A 31 kg servo motor hangs on its machine by this shield, which also carries the front shaft bearing and the shaft seal; 4,000 are needed a year, to IP65. From the mounting face backwards, the machine takes an FF215 flange (four 14 mm holes on a 215 mm circle, a 180 j6 spigot 4 mm high in front), the seal is 62 mm across and 7 mm wide on a 44.9 mm shaft track from 0 to 13 mm, and the bearing is 85 × 19 mm from 12.5 mm on, free to slide but not to creep round, with 2.5 mm before it for a wave spring. The housing's joint face lies at 23 mm, with a 171 mm bore 8.5 mm deep, four M8 threads on a 202 mm circle at 58° from level and a 4 mm pin at (92, 17); coil heads reach forward to 29.5 mm between 51 and 77 mm radius, and the bearing brings 1,480 N radially and the motor 84 Nm.

Flange, bearing boss and spigot in one piece call for a casting. A380 is die-cast with 1.5° of outer draft, then turned from both sides so that spigot, seats and pilot run true.

- **Front:** the hub closes to a 46.5 mm bore, 0.8 mm clear of the shaft, so the seal goes in from behind.
- **Bearing seat:** it is 0.02 mm over size, so the ring floats. An O-ring in a groove 1.7 mm deep keeps it from creeping.
- **Web:** a dished recess in front and the coil room behind leave a 5 mm wall, which thins to 2.6 mm in the cone round the hub. Eight ribs tie the boss to the rim and end at 22 mm, 7.5 mm short of the coil heads.
- **Screws:** M8 heads sit in counterbores 10.5 mm deep, below the machine's contact. Under the M12 heads the flange is 9 mm thick.
- **Joint:** the pilot carries the O-ring groove; the rim outside it is cored out between the screw bosses.

The model, in build123d:

```python
"""Front shield."""

from math import atan2, cos, degrees, radians, sin, sqrt, tan
from build123d import *

FLANGE_W, FLANGE_H, FLANGE_T, FLANGE_R = 196, 190, 12, 14
BODY_W, BODY_H, BOW_R = 193, 188, 500
FLUTE_R, RIDGE_R, SHOULDER_R = 14, 3, 8
HOUSING_AT = 23
MOUNT_PCD, MOUNT_D, SPIGOT_D, SPIGOT_H = 215, 14, 180, 4
FACE_D, CORNER_RELIEF = 240, 1
FLUTE = round(MOUNT_PCD / 2 * cos(radians(45))) - FLUTE_R
RECESS_D, RECESS_AT, HUB_D, HUB_FOOT_D, HUB_AT, LIP_D = 168, 7, 90, 110, 1, 46.5
NECK_INSET, CAST_STOCK, FRONT_DRAFT = 0.3, 0.6, 1.5
FRONT_SCREW_PCD, FRONT_SCREW_ANGLE = 202, 58
M8_CLEAR, M8_HEAD_ROOM, FRONT_SCREW_AT = 9, 14, 10.5
FRONT_PILOT_D, FRONT_PILOT_END, FRONT_ROOM_D = 171, 31, 161
BOLT_SEAT_AT, FLANGE_RIM = 9, 2.5
RIM_POCKET_BORE, RIM_WALL, RIM_POCKET_AT, SCREW_BOSS_D = 173.5, 3, 6, 18.5
FRONT_BOSS_D, RIB_COUNT, RIB_T, RIB_END = 94, 8, 3.5, 22
SEAL_D, SEAL_W, SEAL_AT = 62, 7, 3  # DIN 3760, 45 x 62 x 7
SPRING_AT = SEAL_AT + SEAL_W
FRONT_BEARING = (45, 85, 19)
GROOVE_W = 2.65
GROOVE_DEPTH = 1.5
FRONT_GROOVE_AT, PILOT_PLAY = 25.5, 0.04
CREEP_GROOVE_AT, CREEP_GROOVE_DEPTH = 20.5, 1.7  # its O-ring keeps the floating outer ring from creeping in the warm seat
FRONT_DOWEL = (92, 17)
DOWEL_D = 4
DOWEL_CLEAR = 4.2
DOWEL_DEPTH = 7
STACK_AT = 45.5
LOW = (Align.CENTER, Align.CENTER, Align.MIN)
HIGH = (Align.CENTER, Align.CENTER, Align.MAX)


def polar(r, angle):
    return r * cos(radians(angle)), r * sin(radians(angle))


def corners(x, y):
    return [(x, y), (-x, y), (-x, -y), (x, -y)]


MOUNT_HOLES = corners(*polar(MOUNT_PCD / 2, 45))
FRONT_SCREWS = corners(*polar(FRONT_SCREW_PCD / 2, FRONT_SCREW_ANGLE))


def outline(points, plane=Plane.XY):
    """A closed outline through points; a third number rounds that corner."""
    with BuildSketch(plane) as sketch:
        with BuildLine():
            Polyline([p[:2] for p in points], close=True)
        make_face()
        for x, y, r in (p for p in points if len(p) == 3):
            fillet(sketch.vertices().sort_by_distance((x, y, 0))[0], r)
    return sketch.sketch


def section(points):
    """Half a section, (radius, z), to be revolved about z."""
    return outline(points, Plane.XZ)


def bowed_square(width, height):
    """Flat above and below, bowed at the sides."""
    x, y = width / 2 - BOW_R + sqrt(BOW_R**2 - height**2 / 4), height / 2
    with BuildSketch() as sketch:
        with BuildLine():
            for side in (1, -1):
                ThreePointArc((side * x, -y), (side * width / 2, 0), (side * x, y))
                Line((-x, side * y), (x, side * y))
        make_face()
    return sketch.sketch


def body_outline(inset=0.0):
    """The body's section, with a flute behind each mounting hole."""
    flute = FLUTE - inset
    with BuildSketch() as sketch:
        add(bowed_square(BODY_W - 2 * inset, BODY_H - 2 * inset))
        with Locations(corners(flute + FLUTE, flute + FLUTE)):
            RectangleRounded(2 * FLUTE, 2 * FLUTE, FLUTE_R + inset, mode=Mode.SUBTRACT)
        fillet([v for v in sketch.vertices() if abs(v.Y) > BODY_H / 2 - inset - 1], RIDGE_R)
        fillet([v for v in sketch.vertices() if abs(v.X) > BODY_W / 2 - SHOULDER_R], SHOULDER_R)
    return sketch.sketch


def flange_outline():
    with BuildSketch() as sketch:
        add(bowed_square(FLANGE_W, FLANGE_H))
        fillet(sketch.vertices(), FLANGE_R)
    return sketch.sketch


def ring_groove(d, start):
    """An O-ring groove in a pilot of diameter d."""
    r = d / 2 - GROOVE_DEPTH
    return section([(r, start), (r + 3, start), (r + 3, start + GROOVE_W), (r, start + GROOVE_W)])


def drilled(d, depth, angle=140):
    """The section of a blind hole that enters at z = 0 and runs toward +z."""
    return section([(0, 0), (d / 2, 0), (d / 2, depth), (0, depth + d / 2 / tan(radians(angle / 2)))])


def blind_hole(drill, depth, thread=0, thread_depth=0):
    """A drilled hole toward +z, with its thread drawn at the major diameter."""
    with BuildPart() as hole:
        revolve(drilled(drill, depth), Axis.Z)
        if thread:
            Cylinder(thread / 2, thread_depth, align=LOW)
    return hole.part


FRONT_FACE = [(FACE_D / 2 + 1, 0), (SPIGOT_D / 2, 0), (SPIGOT_D / 2, 0.8 - SPIGOT_H), (SPIGOT_D / 2 - 0.8, -SPIGOT_H), (RECESS_D / 2 - 2, -SPIGOT_H)]
FRONT_PILOT_R = (FRONT_PILOT_D - PILOT_PLAY) / 2
FRONT_PILOT = [(FACE_D / 2, HOUSING_AT), (FRONT_PILOT_R, HOUSING_AT), (FRONT_PILOT_R, FRONT_PILOT_END - 1), (FRONT_PILOT_R - 0.6, FRONT_PILOT_END), (FRONT_BEARING[1] / 2 - 2, FRONT_PILOT_END)]
FRONT_SEAT_R = FRONT_BEARING[1] / 2 + 0.01  # H7: the bearing floats
FRONT_BORES = [(FRONT_SEAT_R + 0.8, FRONT_PILOT_END), (FRONT_SEAT_R, FRONT_PILOT_END - 0.8), (FRONT_SEAT_R, SPRING_AT), (SEAL_D / 2 + 0.4, SPRING_AT),
               (SEAL_D / 2, SPRING_AT - 1), (SEAL_D / 2, SEAL_AT), (LIP_D / 2, SEAL_AT), (LIP_D / 2, 0)]
CREEP_GROOVE_R = FRONT_SEAT_R + CREEP_GROOVE_DEPTH
LIP_CHAMFER = [(LIP_D / 2 + 2.5, HUB_AT - 0.5), (LIP_D / 2, HUB_AT + 1)]


def front_shield_casting():
    s, recess, room = CAST_STOCK, RECESS_D / 2, FRONT_ROOM_D / 2
    with BuildPart() as casting:
        extrude(Pos(0, 0, FLANGE_T) * flange_outline(), -FLANGE_T - s, taper=FRONT_DRAFT)
        revolve(section([(FACE_D / 2 - 0.2, -2 * s), (FLANGE_W, -2 * s), (FLANGE_W, CORNER_RELIEF), (FACE_D / 2, CORNER_RELIEF)]), Axis.Z, mode=Mode.SUBTRACT)
        extrude(Pos(0, 0, FLANGE_T) * body_outline(NECK_INSET), HOUSING_AT - FLANGE_T + s, taper=FRONT_DRAFT)
        # Spigot in front, pilot behind
        revolve(section([(0, -SPIGOT_H - s), (SPIGOT_D / 2 + s - 0.2, -SPIGOT_H - s), (SPIGOT_D / 2 + s, 0), (0, 0)]), Axis.Z)
        revolve(section([(0, HOUSING_AT), (FRONT_PILOT_R + s + 0.2, HOUSING_AT), (FRONT_PILOT_R + s - 0.1, FRONT_PILOT_END + s), (0, FRONT_PILOT_END + s)]), Axis.Z)
        # Room for the coil heads, and ribs from the bearing boss to the rim
        revolve(section([(FRONT_BOSS_D / 2, FRONT_PILOT_END + 1), (FRONT_BOSS_D / 2 + 0.9, RECESS_AT - 1.2, 1.2), (HUB_FOOT_D / 2 + 3, FLANGE_T, 3),
                         (room, FLANGE_T, 2), (room + 0.9, FRONT_PILOT_END + 1)]), Axis.Z, mode=Mode.SUBTRACT)
        with BuildSketch(Plane.XY.offset(HUB_AT + 3)):
            with PolarLocations((FRONT_BOSS_D / 2 + room) / 2, RIB_COUNT):
                Rectangle(room - FRONT_BOSS_D / 2 + 4, RIB_T + 1)
        extrude(amount=RIB_END - HUB_AT - 3, taper=2.5)
        # Dished recess round the hub
        revolve(section([(0, -SPIGOT_H - 1), (recess + 0.1, -SPIGOT_H - 1), (recess - 1.5, RECESS_AT, 2), (HUB_FOOT_D / 2, RECESS_AT, 6), (HUB_D / 2, HUB_AT, 3), (0, HUB_AT)]), Axis.Z, mode=Mode.SUBTRACT)
        # The rim is cored out between the screw bosses
        with BuildSketch(Plane.XY.offset(HOUSING_AT + s)):
            add(body_outline(RIM_WALL))
            Circle(RIM_POCKET_BORE / 2, mode=Mode.SUBTRACT)
            for x, y in FRONT_SCREWS:
                with PolarLocations(FRONT_SCREW_PCD / 2, 1, degrees(atan2(y, x))):
                    Circle(SCREW_BOSS_D / 2, mode=Mode.SUBTRACT)
                    Rectangle(2 * SCREW_BOSS_D, RIM_WALL, mode=Mode.SUBTRACT)
            with Locations(FRONT_DOWEL):
                Rectangle(SCREW_BOSS_D, DOWEL_D + 2.5, mode=Mode.SUBTRACT)
        extrude(amount=RIM_POCKET_AT - HOUSING_AT - s, taper=2.3, mode=Mode.SUBTRACT)
        # Sunk seats for the mounting screws
        with BuildSketch(Plane.XY.offset(FLANGE_T)):
            with Locations(corners(FLUTE + FLUTE, FLUTE + FLUTE)):
                RectangleRounded(2 * FLUTE, 2 * FLUTE, FLUTE_R)
            add(offset(flange_outline(), -FLANGE_RIM, mode=Mode.PRIVATE), mode=Mode.INTERSECT)
        extrude(amount=BOLT_SEAT_AT - FLANGE_T, taper=6, mode=Mode.SUBTRACT)
        # Cored leads for the mounting holes and the screws
        with Locations([(x, y, -s) for x, y in MOUNT_HOLES]):
            Cone(MOUNT_D / 2 - 0.3, MOUNT_D / 2 - 1, FLANGE_T + s, align=LOW, mode=Mode.SUBTRACT)
        with Locations([(x, y, -s) for x, y in FRONT_SCREWS]):
            Cone(M8_HEAD_ROOM / 2 - 0.3, M8_HEAD_ROOM / 2 - 0.9, FRONT_SCREW_AT, align=LOW, mode=Mode.SUBTRACT)
        with Locations([(x, y, HOUSING_AT + s) for x, y in FRONT_SCREWS]):
            Cone(M8_CLEAR / 2 - 0.9, M8_CLEAR / 2 - 0.3, HOUSING_AT - FLANGE_T, align=HIGH, mode=Mode.SUBTRACT)
        # Cored seats for bearing and seal
        revolve(section([(0, FRONT_PILOT_END + 1), (FRONT_SEAT_R - 0.3, FRONT_PILOT_END + 1), (FRONT_SEAT_R - 1, SPRING_AT + 0.4, 0.6), (SEAL_D / 2 - 0.3, SPRING_AT + 0.4),
                         (SEAL_D / 2 - 0.8, SEAL_AT + s, 1), (LIP_D / 2 - 0.4, SEAL_AT + s), (LIP_D / 2 - 0.8, 0), (0, 0)]), Axis.Z, mode=Mode.SUBTRACT)
    return casting.part


with BuildPart() as shield:
    add(front_shield_casting())
    revolve(section(FRONT_FACE + [(FRONT_FACE[-1][0], -2 * SPIGOT_H), (FRONT_FACE[0][0], -2 * SPIGOT_H)]), Axis.Z, mode=Mode.SUBTRACT)
    revolve(section(FRONT_PILOT + [(FRONT_PILOT[-1][0], STACK_AT), (FRONT_PILOT[0][0], STACK_AT)]), Axis.Z, mode=Mode.SUBTRACT)
    revolve(ring_groove(FRONT_PILOT_D, FRONT_GROOVE_AT), Axis.Z, mode=Mode.SUBTRACT)
    revolve(section(FRONT_BORES + [(0, 0), (0, FRONT_PILOT_END)]), Axis.Z, mode=Mode.SUBTRACT)
    with Locations((0, 0, CREEP_GROOVE_AT)):
        Cylinder(CREEP_GROOVE_R, GROOVE_W, align=LOW, mode=Mode.SUBTRACT)
    revolve(section(LIP_CHAMFER + [(0, LIP_CHAMFER[1][1]), (0, LIP_CHAMFER[0][1])]), Axis.Z, mode=Mode.SUBTRACT)
    with Locations(MOUNT_HOLES):
        Cylinder(MOUNT_D / 2, FLANGE_T, align=LOW, mode=Mode.SUBTRACT)
    with Locations(Plane.XY.rotated((180, 0, 0))), Locations(FRONT_SCREWS):
        CounterBoreHole(M8_CLEAR / 2, M8_HEAD_ROOM / 2, FRONT_SCREW_AT)
    with Locations(Location((*FRONT_DOWEL, HOUSING_AT), (180, 0, 0))):
        add(blind_hole(DOWEL_CLEAR, DOWEL_DEPTH), mode=Mode.SUBTRACT)

result = shield.part
```
